Job: to hold a chicken of 1.2 to 2.5 kg upright on a grill and lead steam into it from a cup of liquid below.

- It is joined end to end to a round neck, 64.5 mm outside and 0.6 mm thick, with a vertical axis. This joint is the datum.
- The cup's rim is 15 mm above the joint, and its bore is 75.8 mm. Vapour must not be trapped.
- The smallest bird admits 58 mm at the tip and 70 mm at the cup's rim. At least 70 mm should stand inside the bird.
- The top may be up to 97 mm above the joint.
- The cooked bird must slide off easily.
- The shop can wrap sheet blanks up to 200 mm long.
- Juices, dishwashers and up to 300 °C; 50,000 a year.

A tapered tube, open at both ends, meets every point with one piece of sheet. I take 304 stainless, 0.6 mm thick to match the neck, blank it as a flat sector and wrap it over a tapered mandrel. The 64.5 mm foot needs a blank about 199 mm long, just inside the shop's limit.

The tube is 95 mm tall, which puts 80 mm of it above the cup's rim. It narrows from 64.5 to 51 mm, or 4.1° a side, and is 62 mm across at the rim, so the smallest bird goes on and a cooked one comes off without suction. Steam leaves through the 49.8 mm top, and the ring between cone and cup stays open too, so no pressure builds up.

The straight taper and square ends suit the wrapping. The edges meet in a single butt seam, welded shut and dressed smooth.

CAD program (CadQuery, mm):

```python
"""Cone."""

import cadquery as cq

SHEET_T = 0.6
CONE_TOP_D, CONE_H = 51, 95
CONE_FOOT_D = 64.5  # inside the cup, where the neck is welded on
SEAM_GAP = 0.1

foot, top = CONE_FOOT_D / 2, CONE_TOP_D / 2
cone = (
    cq.Workplane("XZ")
    .polyline([(foot, 0), (top, CONE_H), (top - SHEET_T, CONE_H), (foot - SHEET_T, 0)])
    .close()
    .revolve(360, (0, 0, 0), (0, 1, 0))
)
seam = cq.Workplane("XY").box(foot, SEAM_GAP, CONE_H, centered=(False, True, False))

result = cone.cut(seam)
```
